One small block is to do two jobs at the ends of a robot's vertical stroke. Two are fixed to a plate and each holds a rubber buffer; a third travels under a slide and strikes them. That makes 900 a year.

- Plate and slide face each other, 15 mm apart.
- Both have two M3 clearance holes in line with the travel, 6.5 mm apart. The nearer one is 12 mm from the struck end; on the slide, from the lower end. Their screws reach 5 mm into the block.
- The struck ends of the two fixed blocks are 114 mm apart, and the slide must travel 84 mm from buffer to buffer.
- The buffer is 8 mm across and 4 mm high, on an M3 stud 6 mm long, and points along the travel.
- From the line of the holes, passing screw heads are 6.4 mm away on one side and a cover is 5.3 mm away on the other.

Worst load: a stalled motor and the weight of head and payload together, 92 + 43 = 135 N, straight onto the buffer. The striking block must cover the whole buffer.

A plain block, 9 x 22 x 13 mm, fills both roles. Its length leaves the slide 114 - 2 x 4 - 22 = 84 mm of travel. Milled aluminium 6061 is ample for 135 N, and one milled shape for three places keeps the batch larger.

The 13 mm height leaves 2 mm between a block and the opposite surface. The buffer's axis is 6.5 mm above the plate, so it spans 2.5 to 10.5 mm. The striking block hangs from the slide and spans 2 to 15 mm, so its outline covers the buffer. A buffer thread of its own would stay empty and open a 3 mm hole toward the lower buffer: the block would miss full cover by 7 of the buffer's 50 mm². So the 300 travelling blocks are made without this thread, and cover the whole buffer; the milled shape and the fixing threads stay the same for all 900. The program draws the fixed block, and with `buffered=False` the travelling one. The 9 mm width clears the screw heads by 1.9 mm and the cover by 0.8.

The blow tries to tip a block over its far edge, most of all the travelling one, since the buffer's axis lies 8.5 mm from the slide. With 135 N there, its nearer M3 screw carries about 102 N.

The buffer's thread is 7 mm deep in the end face. Its drilled hole ends just over 1 mm short of the first fixing thread.

CAD program (FreeCAD, mm):

```python
"""Z stop block."""

import math
import FreeCAD as App
import Part
from FreeCAD import Vector

UP = Vector(0, 0, 1)
BACK = Vector(0, 1, 0)
PITCH = {2.5: 0.45, 3: 0.5, 4: 0.7, 5: 0.8, 6: 1.0, 8: 1.25}
DRILL_POINT = 118
Z_STOP = (9, 22, 13)
Z_STOP_SCREWS = (12, 18.5)


def tapped(m, at, along, depth):
    """Cutters for like blind tapped holes: their mouths, the way into the metal, and the depth at full diameter."""
    core = (m - PITCH[m]) / 2
    core_depth = depth + 3 * PITCH[m]
    tip = core / math.tan(math.radians(DRILL_POINT / 2))
    cutters = []
    for p in at:
        cutters += [
            Part.makeCylinder(m / 2, depth, p, along),
            Part.makeCylinder(core, core_depth, p, along),
            Part.makeCone(core, 0, tip, p + along * core_depth, along),
        ]
    return cutters


Z_STOP_HOLES = {
    "fixing": tapped(3, [Vector(0, u, 0) for u in Z_STOP_SCREWS], UP, 6.5),
    "buffer": tapped(3, [Vector(0, 0, Z_STOP[2] / 2)], BACK, 7),
}


def make_z_stop_block(buffered=True):
    """Two on the plate carry the buffers end on; the third, under the slide, strikes them, and has no buffer thread."""
    stop = Part.makeBox(*Z_STOP, Vector(-Z_STOP[0] / 2, 0, 0))
    holes = Z_STOP_HOLES["fixing"] + (Z_STOP_HOLES["buffer"] if buffered else [])
    return stop.cut(holes).removeSplitter()


result = make_z_stop_block()  # the fixed block; buffered=False makes the travelling one
Part.show(result)
```
